Four forklift brackets on a robot's turret must also serve a crane. Each needs an eye on top of its fork pocket.

- The robot weighs 680 kg complete. Slings seldom share a load evenly, so any two eyes must carry it, with the slings at 45°: 4.7 kN at each.
- The pocket is a steel box section with walls 8 mm thick. Its flat top is 128 mm wide and 40 mm long. The eye's centre lies 18 mm outboard of the middle, which leaves 46 mm of flat on that side.
- The eye must take a 25 mm shackle pin.
- It stays on the robot for good, outdoors in transit and in forge air, and is painted with its bracket.
- 2,000 a year.

The eye stays on a welded steel bracket, so it is made of weldable steel too: S235, 20 mm thick, cut by laser in one outline and tumbled. No bending or machining follows.

It is an arch on two legs rather than a plate with a hole, so the pocket's top closes the opening. That opening is 36 mm high, with a rounded crown that widens downward, and a 25 mm pin fits under it. Each leg ends in a foot of 15 × 20 mm for a fillet weld all round. The outer foot ends 46 mm from the centre, just where the flat ends.

The crown is 14 mm deep. Taken as a simple beam over 50 mm it sees 4,700 × 50 / 4 / 653 = 90 MPa, against a yield of 225 MPa for S235 at 20 mm thick.

CAD program (CadQuery, mm):

```python
"""Lifting loop."""

import cadquery as cq

BRACKET_T = 20

blank = (
    cq.Workplane("XY")
    .polyline([(-46, 0), (46, 0), (22, 50), (-22, 50)])
    .close()
    .extrude(BRACKET_T)
    .edges("|Z and >Y")
    .fillet(30)
)

window = (
    cq.Workplane("XY")
    .polyline([(-31, 0), (31, 0), (14, 36), (-14, 36)])
    .close()
    .extrude(BRACKET_T)
    .edges("|Z and >Y")
    .fillet(17)
)

result = blank.cut(window)
```
